- Shields the gas flasks of a robot's balancing cylinder from knocks and weld spatter.
- Datum: the cylinder's axis and the rear face of its head block.
- The block is 226 mm wide, 110 mm deep and 40 mm long. Each end of its width has two M6 threads, 38 mm either side of the axis and 19 mm ahead of the datum.
- Two flasks, 72 mm thick, lie 76 mm either side of the axis and reach 290 mm back from the datum.
- The side toward the robot's column is sheltered already. The front must stay free for a gauge and a filling port.
- The unit swings with the shoulder; the cover carries only its own weight and a stray knock.
- 1,500 a year.

Three sides need cover, so a channel is enough: one laser-cut blank of 2 mm S235 with two bends, then paint. A closed box would need seams and would hide the cylinder from inspection.

The channel is 226 mm wide inside, so its legs lie flat on the ends of the head block and pass the flasks with 1 mm to spare. Its back stands 2 mm off the block, which keeps the bends, 2 mm inside radius, clear of the block's corners. The length is 330 mm, the 290 of the flasks and the 40 of the block, so front and rear edges end flush with them.

Each leg has two 6.6 mm holes over the M6 threads. All four fixings are at the front, and the other 290 mm overhangs. The legs, about 114 mm deep, make the sheet stiff enough for that. Four screws out, and the cover comes off sideways without touching the hydraulics.

The part in CadQuery (millimetres):

```python
"""Balancer cover. z runs forward along the cylinder's axis, with the rear face of the head block at z = 400; the open side looks to +x."""

import cadquery as cq

CLEAR = {3: 3.4, 4: 4.5, 5: 5.5, 6: 6.6, 8: 9, 10: 11, 12: 13.5, 16: 17.5, 20: 22, 24: 26}

BLOCK_SIZE = (110, 226, 40)
BLOCK_FROM = 400


def block(x_from, x_to, width, radius):
    """A block as long as the hood, with its upright edges at -x rounded."""
    return (
        cq.Workplane("XY", origin=(x_from, 0, BLOCK_FROM + BLOCK_SIZE[2] - HOOD_LENGTH))
        .box(x_to - x_from, width, HOOD_LENGTH, centered=(False, True, False))
        .edges("|Z and <X")
        .fillet(radius)
    )


HOOD_SPOTS, HOOD_T, HOOD_LENGTH = [(-38, 0), (38, 0)], 2, 330

# every bend has an inner radius of one thickness
outside = block(-59, 55, BLOCK_SIZE[1] + 2 * HOOD_T, 2 * HOOD_T)
inside = block(-59 + HOOD_T, 55, BLOCK_SIZE[1], HOOD_T)

holes = (
    cq.Workplane("XZ", origin=(0, 0, BLOCK_FROM + 19))
    .pushPoints(HOOD_SPOTS)
    .circle(CLEAR[6] / 2)
    .extrude(BLOCK_SIZE[1], both=True)
)

cover = outside.cut(inside).cut(holes)

result = cover
```
